- Job: guide for the sliding dog of a robot column's end stop. The column pushes the dog along the guide until it meets a buffer.
- Datum: the middle of the guide's axis.
- Two cast ears hold it. Each has a 30.5 mm bore between 106 and 130 mm from the datum, and an M6 thread entering from above at 118 mm.
- The dog has a 30.5 mm bore, is 56 mm long and slides 59 mm each way.
- A polyurethane ring of 29 mm bore grips the guide beside each ear, on its inner side.
- Load: the column's drive can push with 9,800 N m at its peak, at 223 mm radius, so 44 kN, acting 44 mm above the guide's axis.
- Indoors, some oil and dust. Hits are rare.
- 60 a year.

The dog must slide freely and the guide must not stay bent after a hit. The push acts 44 mm above the axis, a couple of 44 kN × 44 mm = 1.9 kN m. With the dog at the end of its travel, about 1.5 kN m of that bends the rod. A 30 mm round has a section modulus of 2,650 mm³, so the stress is about 570 MPa. That would yield structural steel; 42CrMo4, hardened and tempered, holds about 750 MPa at this diameter.

Ground bar already has the surface and diameter that the 30.5 mm bores need, which leaves two operations: sawing to 260 mm and chamfering the ends. The ends then lie flush with the ears' outer faces. There are no shoulders or grooves, so the rod slides in from the side through ear, rings and dog. Square ends would be 1 mm wider than the rings' bores, and would catch on the rings and cut them. So both ends have a chamfer of 1 mm at 45°, which brings them down to 28 mm. Set screws in the ears' threads hold it. It is blackened against rust, which adds no thickness that matters in the bores.

CAD program (build123d, mm):

```python
"""Drag rod, drawn upright: Z runs along its axis, which lies level in use. The origin is the datum."""

import math
from build123d import *

CUT = Mode.SUBTRACT
DRAG_ROD_D = 30
DRAG_EARS = (106, 130)


def chamfered(corners):
    """Corners (x, y, size): a negative size is a chamfer, and becomes two corners."""
    out = []
    for k, (x, y, *size) in enumerate(corners):
        if size and size[0] < 0:
            for u, v, *_ in (corners[k - 1], corners[(k + 1) % len(corners)]):
                share = -size[0] / math.hypot(u - x, v - y)
                out.append((x + (u - x) * share, y + (v - y) * share, 0))
        else:
            out.append((x, y, size[0] if size else 0))
    return out


def outline(corners):
    """A sketch through corners (x, y, radius)."""
    corners = chamfered(corners)
    if sum(a[0] * b[1] - a[1] * b[0] for a, b in zip(corners, corners[1:] + corners[:1])) < 0:
        corners.reverse()
    with BuildSketch() as sketch:
        Polygon(*[c[:2] for c in corners], align=None)
        for x, y, r in corners:
            if r:
                fillet(sketch.vertices().sort_by_distance((x, y, 0))[0], r)
    return sketch.sketch


def spun(profile, on=Plane.XY, mode=Mode.ADD):
    """Revolves corners (radius, height, fillet) about a plane's normal."""
    revolve((Plane(on.origin, on.x_dir, -on.y_dir) * outline(profile)).faces(), Axis(on.origin, on.z_dir), mode=mode)


def sleeve(bore, d, z0, z1, edge=0):
    """The profile of a ring or, without a bore, of a pin."""
    inner = -edge if bore else 0
    return [(bore / 2, z0, inner), (d / 2, z0, -edge), (d / 2, z1, -edge), (bore / 2, z1, inner)]


def drill_depth(holes):
    """How deep the drill's full diameter goes in a blind hole."""
    return holes.depth + {"tap": 2.5 * (holes.pitch or 0), "ream": 1, "drill": 0}[holes.kind]


def drill_size(holes):
    if holes.kind == "drill":
        return holes.d
    size = holes.d - (holes.pitch if holes.kind == "tap" else 0.2 if holes.d <= 13 else 0.5)
    return round(size + 0.001, 1) if size <= 13 else round(size * 2) / 2


def drill(groups):
    """Cuts groups of holes; blind ones end in the drill's point."""
    for holes in groups.values():
        r, core, deep = holes.d / 2, (drill_size(holes) if holes.kind == "tap" else holes.d) / 2, drill_depth(holes)
        rim, step = (holes.sink[0] / 2, holes.sink[1]) if holes.sink else (r, 0)
        mouth = [(rim, 0), (rim, step), (r, step)] if step else [(rim, 0), (r, rim - r)] if holes.sink else [(r, 0)]
        end = [(0, holes.depth)] if holes.through else [(core, holes.depth), (core, deep)] * (core < r) + [(0, deep + 0.6 * core)]
        with BuildPart(mode=Mode.PRIVATE) as tool:
            spun([(0, 0), *mouth, (r, holes.depth), *end])
        add([Plane(at, z_dir=holes.way) * tool.part.solid() for at in holes.at], mode=CUT)


profile = sleeve(0, DRAG_ROD_D, -DRAG_EARS[1], DRAG_EARS[1], 1)  # chamfered, to enter the rings' 29 mm bores without cutting them
holes = None

with BuildPart() as piece:
    spun(profile)
    drill(holes or {})

result = piece.part
```
